A drain hose parks upright in a recess in the side of a plastic tank. One holder near its top keeps it there while the machine drives, and the operator pulls the hose out sideways by hand to empty the tank.
- Hose: smooth neck 36 mm across and 68 mm long; its axis lies 27 mm from the recess's flat floor.
- Recess: 38 mm deep, so the holder must end within that. The nearer side wall is 29 mm from the hose's axis and slopes in to 17 mm at the floor, where the corner has a radius of 10 mm.
- Mounting: one M5 thread in the floor, directly behind the hose's axis. The button head is 9.5 mm across.
- Use: several times a day, wet hands, detergent.
- Quantity: 300 a year.

Snapping a hose in and out by hand calls for springy jaws, so this is one ABS injection moulding from a small tool. The bore is 36.1 mm for the 36 mm neck. The jaws reach 9 mm past the hose's axis and narrow to 34.8 mm, so the neck has to squeeze through by 0.6 mm a side. They end 36 mm from the floor, 2 mm inside the recess.

The stem is 20 mm wide and hollow, with 3 mm legs and a 3 mm floor. The hollow takes the screw's head, and it avoids a thick lump that would sink as it cools. The clip is 34 mm long along the hose, which keeps the hose from tilting. Its faces taper by 0.6° both ways from the middle to leave the mould. The gate sits where the 5.5 mm screw hole is drilled, so drilling takes its scar away.

CAD program (CadQuery, mm):

```python
"""Hose clip. The recess's floor is at z = 0 and z points out of the recess; the upright hose runs along y."""

import cadquery as cq

CLEAR = {3: 3.4, 4: 4.5, 5: 5.5, 6: 6.6, 8: 9}  # clearance holes, ISO 273 medium
HOSE_FLOOR = -262
HOSE_X = -289


def both_halves(points):
    return [*points, *[(-u, v) for u, v in reversed(points)]]


CLIP_REACH, CLIP_WALL, CLIP_BORE, CLIP_STEM = HOSE_FLOOR - HOSE_X, 3, 36.1, 20


def clip_moulding():
    """Its jaws open 0.6 a side for the hose's neck."""
    hose = cq.Workplane("XZ", origin=(0, 0, CLIP_REACH))
    stem = (
        cq.Workplane("XZ")
        .rect(CLIP_STEM, CLIP_REACH, centered=(True, False))
        .extrude(17, taper=0.6)
    )
    ring = hose.circle(CLIP_BORE / 2 + CLIP_WALL + 0.2).extrude(17, taper=0.6)
    bore = hose.circle(CLIP_BORE / 2).extrude(17, taper=-0.6)
    mouth = (
        hose.polyline(both_halves([(17.4, 0), (17.4, 6), (18.4, 9), (30, 9), (30, 30)]))
        .close()
        .extrude(17, taper=-0.6)
    )
    u = CLIP_STEM / 2 - CLIP_WALL
    well = (  # for the screw's head
        cq.Workplane("XZ")
        .moveTo(-u, CLIP_REACH)
        .lineTo(-u, CLIP_WALL + 1)
        .tangentArcPoint((1, -1))
        .lineTo(u - 1, CLIP_WALL)
        .tangentArcPoint((1, 1))
        .lineTo(u, CLIP_REACH)
        .close()
        .extrude(17, taper=-0.6)
    )
    half = ring.union(stem).cut(bore).cut(mouth).cut(well)
    return half.mirror("XZ", union=True)


screw_hole = (
    cq.Workplane("XY", origin=(0, 0, -1))
    .circle(CLEAR[5] / 2)
    .extrude(CLIP_WALL + 1.5)
)
clip = clip_moulding().cut(screw_hole)

result = clip
```
